Robot elbow: it turns between two cheeks (y ±57.5) and carries the forearm's roll drive. Datum: elbow axis, mid-plane; x forward, y left, z up.

Left: reducer Ø110 from y 30, recessed cheek, twelve M4 on Ø102; bearing 10×19×5 behind. Stop bar on y 49, radius 67: M4 at 48°, −15°; 6 mm dowels at 26°, 0°. Right: bearing 60×78×10 to y −55; gauge pin 5 mm, x 35, z 30.

Roll axis z 30: reducer Ø90 from x 66, twelve M3 on Ø84, bearing 30×42×7 and seal 30×37×4 behind; forearm starts at x 86. At roll zero a 4 mm key lies across this seam, in notches at y 0 from z 84 up.

Facing rearward at x 5, (y, z): motor plate M4 (14, 6.1), (−27, −25.4); cable bracket M4 (±7, 68); earth M4 (−20, 65). Rear cover at x −45: M4 (±36.5, 56), (±27, −41.5).

Top, z 86, (x, y): lid M3 (−14±12, 10±11); lamp M10 (−16, −18).

Cables loop inside. Peak torque 204 N m; 500 a year.

Two reducers at right angles, a motor and a cable loop share this housing, so I make it a box open at the rear, sand cast in A356. It is milled from five sides and tumbled, which takes the edges that no chamfer mill reaches.

The walls are 5 mm. The box is 98 mm wide between the cheeks, but a barrel of R58 round the elbow axis stands out to y ±55, giving both bearings their depth while the rest keeps clear of the cheeks. The Ø110 bore leaves about 3 mm of barrel round the reducer; that is the limit on its size.

Behind each reducer stands a wall that takes its screws and shaft bearing, and a tapped hole through it serves for greasing. Motor plate, bracket and earth screw get pads in one plane, so one setting from the rear cuts them all. The stop's blow goes into two dowels, not into its screws. A 20 mm window under the lid gives access from above.

CAD program (build123d, mm):

```python
"""Elbow housing."""

import math
from functools import cache
from typing import NamedTuple
from build123d import *

class Side(NamedTuple):
    """A side of a piece: its outward normal n, and the directions a and b in which places on it are given."""
    n: tuple
    a: tuple
    b: tuple

    @property
    def hand(self):
        return round(Vector(self.a).cross(Vector(self.b)).dot(Vector(self.n)))

    def point(self, level, at=(0, 0)):
        return Vector(self.n) * level + Vector(self.a) * at[0] + Vector(self.b) * at[1]

    def place(self, level, at=(0, 0), turn=0):
        """Where a round piece stands: z along the normal, x turned from a toward b."""
        return Plane(self.point(level, at), self.point(0, polar(1, turn)), self.n).location

    def lay(self, level, thickness, at=(0, 0), turn=0):
        """Where a plate lies on this side, with its x along a and its y along b."""
        return Plane(self.point(level + thickness * (self.hand < 0), at), self.point(0, polar(1, turn)), Vector(self.n) * self.hand).location

    def tilted(self, angle):
        """This side, turned about y."""
        return Side(*(tuple(Vector(v).rotate(Axis.Y, angle)) for v in self))


class Flat(NamedTuple):
    """A milled face or pocket: all metal inside the outline goes, from the level up to its height."""
    name: str
    side: Side
    level: float
    outline: list
    height: float = 7


class Seat(NamedTuple):
    """A round seat from the level of its mouth down to that of its floor. A fit is bored and has a lead-in."""
    name: str
    side: Side
    mouth: float
    floor: float
    d: float
    fit: bool = False
    at: tuple = (0, 0)


class BackFace(NamedTuple):
    """A round face that looks away from the side, cut through the bore in its middle."""
    name: str
    side: Side
    level: float
    d: float
    bore: float
    at: tuple = (0, 0)
    height: float = 6


class Groove(NamedTuple):
    """A turned groove about z: where it begins, its width and the diameter of its floor."""
    name: str
    start: float
    width: float
    d: float


class Holes(NamedTuple):
    """A pattern of drilled, tapped or reamed holes; sink is a counterbore's diameter and its height above the level."""
    name: str
    side: Side
    level: float
    points: list
    d: float
    depth: float
    kind: str = "drill"
    sink: tuple = ()

    @property
    def drill(self):
        """Diameter and depth of the drill."""
        if self.kind == "tap":
            return round(self.d - PITCH[self.d], 2), self.depth + 2.5 * PITCH[self.d]
        return (round(self.d - (0.2 if self.d < 13 else 0.25), 2), self.depth + 1) if self.kind == "ream" else (self.d, self.depth)


class Reducer(NamedTuple):
    """A hat-type strain wave reducer on a crossed roller bearing; z runs from the hat's back to the circular spline's face."""
    size: int
    outside: float
    ring: float
    length: float
    spline: float
    teeth: float
    hat_circle: float
    hat_screws: int
    spline_circle: float
    spline_screws: int
    screw: int
    hat_oring: tuple
    face_oring: tuple
    grams: int
    dowel: tuple = ()

    @property
    def hat_points(self):
        return ring(self.hat_circle, self.hat_screws, 180 / self.hat_screws)

    @property
    def spline_points(self):
        return ring(self.spline_circle, self.spline_screws, 180 / self.spline_screws)

    @property
    def dowel_points(self):
        """A spline that slides in sideways between two cheeks is centred by a round dowel and a diamond pin."""
        return ring(self.spline_circle, 2, 90)


class Stage(NamedTuple):
    """A toothed belt from a motor's pulley to a driven one."""
    pitch: int
    width: float
    driver: int
    driven: int
    teeth: int
    form: str = "HTD {}M"

    def radius(self, teeth):
        return teeth * self.pitch / math.tau

    @property
    def centres(self):
        r1, r2, distance = self.radius(self.driver), self.radius(self.driven), self.teeth * self.pitch / 2
        for _ in range(8):
            lean = math.asin((r2 - r1) / distance)
            distance = (self.teeth * self.pitch - math.pi * (r1 + r2) - 2 * lean * (r2 - r1)) / (2 * math.cos(lean))
        return distance


class Ring(NamedTuple):
    """A bearing, seal, washer or spacer."""
    bore: float
    outside: float
    width: float


def polar(r, angle, at=(0, 0)):
    return at[0] + r * math.cos(math.radians(angle)), at[1] + r * math.sin(math.radians(angle))


def ring(d, count, start=0, at=(0, 0)):
    return [polar(d / 2, start + 360 * k / count, at) for k in range(count)]


def four(a, b, at=(0, 0)):
    return [(at[0] + i * a, at[1] + j * b) for i, j in ((1, 1), (-1, 1), (-1, -1), (1, -1))]


def about(at, angle, items):
    """Points or an outline, turned by the angle and moved to a place."""
    return [(*polar(b, angle + 90, polar(a, angle, at)), *rest) for a, b, *rest in items]


def grown(outline, by):
    return [(a, b, r + by) for a, b, r in outline]


def oblong(a0, a1, b0, b1, r):
    return [(a1 - r, b0 + r, r), (a1 - r, b1 - r, r), (a0 + r, b1 - r, r), (a0 + r, b0 + r, r)]


def slot(at, travel, width):
    return [(at[0] - travel / 2, at[1], width / 2), (at[0] + travel / 2, at[1], width / 2)]


def zero_mark(side, face, r, turn, at=(0, 0)):
    """One of the two notches across a seam that take a 4 mm key when the joint stands at its zero."""
    return Flat("zero mark", side, face - 5, about(at, turn, slot((r + 5, 0), 6, 4)))


def corners(*points):
    """The outline of an anticlockwise polygon whose corners (a, b, r) are rounded."""
    outline = []
    for before, (a, b, r), after in zip(points[-1:] + points[:-1], points, points[1:] + points[:1]):
        u, v = Vector(before[0] - a, before[1] - b).normalized(), Vector(after[0] - a, after[1] - b).normalized()
        centre = Vector(a, b) + (u + v) * (r / abs(u.cross(v).Z) if r else 0)
        outline.append((centre.X, centre.Y, math.copysign(r, v.cross(u).Z)))
    return outline


def arcs(outline):
    """Each circle's share of an outline: its start, middle and end, and its radius."""
    def normal(p, q):
        return math.degrees(math.atan2(q[1] - p[1], q[0] - p[0]) - math.acos((p[2] - q[2]) / math.dist(p[:2], q[:2])))

    if len(outline) == 1:
        *at, r = outline[0]
        return [(*(polar(r, start + step, at) for step in (0, 90, 180)), r) for start in (0, 180)]
    shares = []
    for before, circle, after in zip(outline[-1:] + outline[:-1], outline, outline[1:] + outline[:1]):
        start, end, r = normal(before, circle), normal(circle, after), circle[2]
        sweep = (end - start) % 360 if r > 0 else -((start - end) % 360)
        shares.append((*(polar(r, start + sweep * k / 2, circle) for k in range(3)), r))
    return shares


J4_OFFSET = 30
J4_AT = (0, J4_OFFSET)
TOP, BOTTOM = (Side((0, 0, way), (1, 0, 0), (0, 1, 0)) for way in (1, -1))
LEFT, RIGHT = (Side((0, way, 0), (1, 0, 0), (0, 0, 1)) for way in (1, -1))
FRONT, REAR = (Side((way, 0, 0), (0, 1, 0), (0, 0, 1)) for way in (1, -1))
DRAFT = 1.2
LEAN = math.tan(math.radians(DRAFT))
STOCK = 3  # left on cast faces that are machined
PRINT = 22  # a core runs this far into the mould
LEAD = 0.5  # lead-in chamfer
FLOAT = 0.5  # room between the roll drive's input bearing and its shaft seal
GREASE_PLUG = 5  # a set screw with thread sealant
DRILL_POINT = 140
PITCH = {2.5: 0.45, 3: 0.5, 4: 0.7, 5: 0.8, 6: 1, 8: 1.25, 10: 1.5, 12: 1.75}
REDUCER_25 = Reducer(25, 110, 22, 34, 86, 64, 102, 12, 77, 16, 4, (88, 1.5), (67, 1.5), 1310, (4, 16))
REDUCER_20 = Reducer(20, 90, 18, 29, 70, 51, 84, 12, 62, 16, 3, (72, 1.5), (54, 1), 810)
J4_BELT = Stage(3, 9, 27, 40, 69)
BEARINGS = {"684": Ring(4, 9, 4), "686": Ring(6, 13, 5), "6800": Ring(10, 19, 5), "6002": Ring(15, 32, 9), "6902": Ring(15, 28, 7), "6904": Ring(20, 37, 9),
            "6806": Ring(30, 42, 7), "6708": Ring(40, 50, 6), "6810": Ring(50, 65, 7), "6812": Ring(60, 78, 10), "6816": Ring(80, 100, 10)}
SEALS = {"J1": Ring(50, 62, 7), "J2": Ring(20, 30, 5), "J3": Ring(15, 24, 5), "J4": Ring(30, 37, 4), "J5": Ring(8, 14, 4), "J6": Ring(6, 10, 2)}
BRACKET_SCREWS = [(0, -7), (0, 7)]
J3_FACE = 64
J3_ZERO, J3_ZERO_PIN = (35, J4_OFFSET), 5  # at zero a gauge pin goes through the right cheek into the elbow; a key reaches the J4 pulley's set screws the same way
BARREL_R, BARREL_HALF = 58, 55
ELBOW_HALF = 49
ELBOW_TOP = 85
ELBOW_BOTTOM = -54
ELBOW_FRONT = 84
ELBOW_REAR = 45
ELBOW_ROWS = [(-ELBOW_REAR - 5, ELBOW_HALF, ELBOW_BOTTOM, ELBOW_TOP, 10, (10, 20)), (10, ELBOW_HALF, ELBOW_BOTTOM, ELBOW_TOP, 10, (10, 20)),
              (48, ELBOW_HALF, -25, ELBOW_TOP, 10, (14, 20)), (72, ELBOW_HALF, -25, ELBOW_TOP, 10, (18, 20)),
              (80, 55, -25, ELBOW_TOP, 14, (22, 22)), (ELBOW_FRONT + 5, 55, -25, ELBOW_TOP, 14, (22, 22))]  # x, half width, bottom, top, radius, chamfers
ELBOW_WALL = 5
J3_HAT = J3_FACE - REDUCER_25.length
J3_WALL = 22  # inner face of the wall behind the J3 reducer
J4_HAT, J4_WALL = 66, 52
J4_ZERO = 54  # radius of the zero marks
J4_PAD = 5
J4_MOTOR_AT = (0, J4_OFFSET - J4_BELT.centres)
J4_PLATE_SLOTS = [(29, -14), (-2.5, 27)]
J3_STOP_RADII = (60, 74)
LAMP_AT = (-16, -18)
LAMP_THREAD = 10
LAMP_SHANK = 11
ELBOW_LID_AT = (-14, 10)
ELBOW_LID_SCREWS = four(12, 11)
ELBOW_COVER_SCREWS, ELBOW_NOTCH = [(36.5, 56), (-36.5, 56), (-27, -41.5), (27, -41.5)], 35  # the barrel stands through the cover's rim to this height
ELBOW_BOSS_ASIDE = (0, 0, -1, 1)  # the lower bosses stand this far outside their screws, clear of the J4 motor
J3_HAT_HOLES = Holes("flexspline", LEFT, J3_HAT, REDUCER_25.hat_points, 4, 10, "tap")
J3_GREASE_HOLE = Holes("grease plug", LEFT, J3_HAT, [(-16, 14)], GREASE_PLUG, J3_HAT - J3_WALL + 2, "tap")
J4_GREASE_HOLE = Holes("grease plug", FRONT, J4_HAT - 1.5, [polar(28.5, 140, J4_AT)], GREASE_PLUG, J4_HAT - J4_WALL + 0.5, "tap")
J4_HAT_HOLES = Holes("flexspline", FRONT, J4_HAT, about(J4_AT, 0, REDUCER_20.hat_points), 3, 8, "tap")
J4_PLATE_HOLES = Holes("motor plate", REAR, -J4_PAD, about(J4_MOTOR_AT, 90, J4_PLATE_SLOTS), 4, 13, "tap")
ELBOW_COVER_HOLES = Holes("cover", REAR, ELBOW_REAR, ELBOW_COVER_SCREWS, 4, 8, "tap")
ELBOW_LID_HOLES = Holes("lid", TOP, ELBOW_TOP + 1, about(ELBOW_LID_AT, 0, ELBOW_LID_SCREWS), 3, 8, "tap")
J3_STOP_HOLES = Holes("stop", LEFT, ELBOW_HALF, [polar(sum(J3_STOP_RADII) / 2, turn) for turn in (48, -15)], 4, 7.5, "tap")
J3_STOP_DOWELS = Holes("stop's dowels", LEFT, ELBOW_HALF, [polar(sum(J3_STOP_RADII) / 2, turn) for turn in (26, 0)], 6, 10, "ream")  # they take the blow
ELBOW_BRACKET_HOLES = Holes("cable bracket", REAR, -J4_PAD, about((0, 68), 90, BRACKET_SCREWS), 4, 12, "tap")
ELBOW_EARTH_HOLE = Holes("earth", REAR, -J4_PAD, [(-20, 65)], 4, 12, "tap")
J4_SEAL_SEAT = J4_HAT - BEARINGS["6806"].width - FLOAT - SEALS["J4"].width
ELBOW_CUTS = [
    *[Flat("barrel's face", side, BARREL_HALF, [(0, 0, BARREL_R + 3)]) for side in (LEFT, RIGHT)],
    Seat("J3 flexspline", LEFT, BARREL_HALF, J3_HAT, REDUCER_25.outside, True),
    Seat("input bearing", LEFT, J3_HAT, J3_HAT - BEARINGS["6800"].width, BEARINGS["6800"].outside, True),
    Seat("relief", LEFT, J3_HAT, J3_HAT - BEARINGS["6800"].width - 0.5, 16),
    Flat("seat of the stop", LEFT, ELBOW_HALF, oblong(64, J3_STOP_RADII[1] + 0.5, -22, 24, 3.2)),
    J3_HAT_HOLES, J3_GREASE_HOLE, J3_STOP_HOLES, J3_STOP_DOWELS,
    Seat("support bearing", RIGHT, BARREL_HALF, BARREL_HALF - BEARINGS["6812"].width, BEARINGS["6812"].outside, True),
    Holes("zero pin", RIGHT, BARREL_HALF, [J3_ZERO], J3_ZERO_PIN, 14.5, "ream"),
    Flat("front face", FRONT, ELBOW_FRONT, oblong(-65, 65, -35, 95, 10)),
    zero_mark(FRONT, ELBOW_FRONT, J4_ZERO, 90, J4_AT),
    Seat("J4 flexspline", FRONT, ELBOW_FRONT, J4_HAT, REDUCER_20.outside, True, J4_AT),
    Seat("input bearing", FRONT, J4_HAT, J4_HAT - BEARINGS["6806"].width, BEARINGS["6806"].outside, True, J4_AT),
    Seat("shaft seal", FRONT, J4_HAT - BEARINGS["6806"].width, J4_SEAL_SEAT, SEALS["J4"].outside, True, J4_AT),
    Seat("input shaft", FRONT, J4_SEAL_SEAT, J4_WALL - 1, SEALS["J4"].outside - 3, False, J4_AT),
    Seat("grease way", FRONT, J4_HAT, J4_GREASE_HOLE.level, 11, False, J4_GREASE_HOLE.points[0]),
    J4_HAT_HOLES, J4_GREASE_HOLE,
    *[Flat("cover seat", REAR, ELBOW_REAR, oblong(-70, 70, low, high, 10)) for low, high in ((-66, -ELBOW_NOTCH), (ELBOW_NOTCH, 97))],
    *[Flat("pad", REAR, -J4_PAD, oblong(*edges, 6.2)) for edges in ((-41, -12, -35.3, -10), (-2, 21.5, -8, 19), (-28, 21.5, 48, 74.5))],
    ELBOW_COVER_HOLES, J4_PLATE_HOLES, ELBOW_BRACKET_HOLES, ELBOW_EARTH_HOLE,
    Flat("pad of lid and lamp", TOP, ELBOW_TOP + 1, oblong(-45, 20, -40, 40, 10)),
    Seat("service window", TOP, ELBOW_TOP + 1, ELBOW_TOP - 8, 20, False, ELBOW_LID_AT),
    ELBOW_LID_HOLES, Holes("lamp", TOP, ELBOW_TOP + 1, [LAMP_AT], LAMP_THREAD, LAMP_SHANK + 3.5, "tap"),
]


def wire(side, level, outline):
    """An outline, laid on a side at a level."""
    if len(outline) == 1:
        return Wire.make_circle(outline[0][2], Plane(side.place(level, outline[0], 37)))
    shares, edges = arcs(outline), []
    for (start, middle, end, r), following in zip(shares, shares[1:] + shares[:1]):
        if r:
            edges.append(Edge.make_three_point_arc(*(side.point(level, p) for p in (start, middle, end))))
        edges.append(Edge.make_line(side.point(level, end), side.point(level, following[0])))
    return Wire(edges)


def prism(side, outline, low, high):
    return Solid.extrude(Face(wire(side, low, outline)), Vector(side.n) * (high - low))


def rod(side, d, low, high, at=(0, 0)):
    return prism(side, [(*at, d / 2)], low, high)


def tapered(side, outline, *steps):
    """A body through the outline, grown at each of the steps (level, growth)."""
    return Solid.make_loft([wire(side, level, grown(outline, growth)) for level, growth in steps], ruled=True)


def boss(side, outline, root, top, lean=LEAN):
    """A drafted boss that has the outline at its top."""
    return tapered(side, outline, (root, abs(top - root) * lean), (top, 0))


def drafted(outline, half):
    """A body across a link, drafted both ways from the parting at y = 0."""
    return tapered(LEFT, outline, (-half, 0), (0, half * LEAN), (half, 0))


def section(half, low, high, r, chamfers=None):
    """A link's section, symmetric about the parting and drafted from it: a rounded rectangle, or an octagon with chamfers below and above."""
    if chamfers:
        below, above = chamfers
        flank = [(half - below, low, r), (half, low + below, r), (half, high - above, r), (half - above, high, r)]
    else:
        flank = [(half, low, r), (half, high, r)]
    return corners((0, low - 1.2 * LEAN * flank[0][0], 0), *flank, (0, high + 1.2 * LEAN * flank[-1][0], 0), *[(-a, b, r) for a, b, r in flank[::-1]])


def lofted(side, rows, ruled=False):
    return Solid.make_loft([wire(side, level, section(*sizes)) for level, *sizes in rows], ruled)


def chamfered(profile):
    """The points of a profile from its corners (radius, z); a third number chamfers that corner."""
    points = []
    for before, (r, z, *edge), after in zip(profile[-1:] + profile[:-1], profile, profile[1:] + profile[:1]):
        points += [polar(edge[0], math.degrees(math.atan2(p[1] - z, p[0] - r)), (r, z)) for p in (before, after)] if edge else [(r, z)]
    return points


def turned(profile):
    """A body of revolution about z."""
    return Solid.revolve(Face(Wire.make_polygon([(r, 0, z) for r, z in chamfered(profile)])), 360, Axis.Z)


def cutters(cut):
    """The room that a machined feature takes out."""
    if isinstance(cut, Flat):
        return [prism(cut.side, cut.outline, cut.level, cut.level + cut.height)]
    if isinstance(cut, BackFace):
        return [rod(cut.side, cut.d, cut.level - cut.height, cut.level, cut.at)]
    if isinstance(cut, Groove):
        return [turned([(cut.d / 2, cut.start), (cut.d, cut.start), (cut.d, cut.start + cut.width), (cut.d / 2, cut.start + cut.width)])]
    if isinstance(cut, Seat):
        r = cut.d / 2
        mouth = [(r, cut.mouth - LEAD), (r + LEAD, cut.mouth)] if cut.fit else [(r, cut.mouth)]
        return [cut.side.place(0, cut.at, 11) * turned([(0, cut.floor), (r, cut.floor), *mouth, (0, cut.mouth)])]
    d, depth = cut.drill
    profile = [(0, -depth - d / 2 / math.tan(math.radians(DRILL_POINT / 2))), (d / 2, -depth)]
    if cut.kind != "drill":
        profile += [(d / 2, -cut.depth), (cut.d / 2, -cut.depth)]
    profile += [(cut.d / 2, 0), (cut.sink[0] / 2, 0), (cut.sink[0] / 2, cut.sink[1]), (0, cut.sink[1])] if cut.sink else [(cut.d / 2, 0.5), (0, 0.5)]
    hole = turned(profile)
    return [cut.side.place(cut.level, at) * hole for at in cut.points]


def machine(cuts):
    """Cuts the features into the part that is being built."""
    for cut in cuts:
        add(cutters(cut), mode=Mode.SUBTRACT)


@cache
def elbow_housing_skin():
    with BuildPart() as skin:
        add(lofted(FRONT, ELBOW_ROWS, ruled=True))
        add(drafted(oblong(-ELBOW_REAR - STOCK, ELBOW_FRONT + STOCK, -70, 100, 1), BARREL_HALF + 2), mode=Mode.INTERSECT)
        add(drafted([(0, 0, BARREL_R)], BARREL_HALF + STOCK))
        add(drafted(oblong(-33, 5, ELBOW_TOP - 4, ELBOW_TOP + STOCK, 1), 27.5))
        add(boss(LEFT, [(*J3_STOP_HOLES.points[1], 5.5)], 25, ELBOW_HALF))
    return skin.part


@cache
def elbow_housing_room():
    half, low, high = ELBOW_HALF - ELBOW_WALL, ELBOW_BOTTOM + ELBOW_WALL, ELBOW_TOP - ELBOW_WALL
    with BuildPart() as room:
        add(lofted(FRONT, [(-ELBOW_REAR - 20, half, low, high, 6, (7, 17)), (8, half, low, high, 6, (7, 17)), (45, half, -19, high, 6, (11, 17)), (J4_WALL, half, -18, high, 6, (12, 17))], ruled=True))
        add(rod(LEFT, 2 * (BARREL_R - ELBOW_WALL), -half + 2, J3_WALL + 1))
        add(rod(LEFT, 2 * BARREL_R + 3, J3_WALL, BARREL_HALF), mode=Mode.SUBTRACT)
        add(rod(RIGHT, BEARINGS["6812"].outside + 10, half - 2.5, BARREL_HALF), mode=Mode.SUBTRACT)
        for pad in (oblong(8, 30, -1, 12, 3), oblong(-35, -22, -58, -18, 3), oblong(-26, 14, 55, 90, 3)):  # for the motor plate, the cable bracket and the earth screw
            add(prism(FRONT, pad, J4_PAD - STOCK, J4_PAD + 10), mode=Mode.SUBTRACT)
        add(rod(TOP, LAMP_THREAD + 8, ELBOW_TOP + 1 - LAMP_SHANK, ELBOW_TOP, LAMP_AT), mode=Mode.SUBTRACT)
        add(rod(LEFT, 11, half - 6.5, ELBOW_HALF, J3_STOP_HOLES.points[0]), mode=Mode.SUBTRACT)
        for (y, z), aside, outward in zip(ELBOW_COVER_SCREWS, ELBOW_BOSS_ASIDE, (0, 180, -90, -90)):
            add(prism(REAR, about((y + aside, z), outward, slot((5, 0), 10, 11)), ELBOW_REAR - 14, ELBOW_REAR + 25), mode=Mode.SUBTRACT)
        add(boss(RIGHT, [(0, 0, BEARINGS["6812"].outside / 2 - STOCK - 0.6)], half - 6, BARREL_HALF + PRINT))
        add(boss(LEFT, [(0, 0, REDUCER_25.outside / 2 - STOCK - 1)], J3_HAT + STOCK, BARREL_HALF + PRINT))
        add(rod(FRONT, SEALS["J4"].outside - 3 - 2 * STOCK, J4_WALL - 2, J4_HAT + 5, J4_AT))
        add(rod(FRONT, REDUCER_20.outside - 2 * STOCK, J4_HAT + STOCK, ELBOW_FRONT + 9, J4_AT))
    return room.part


with BuildPart() as housing:
    add(elbow_housing_skin())
    add(elbow_housing_room(), mode=Mode.SUBTRACT)
    machine(ELBOW_CUTS)

result = housing.part
```
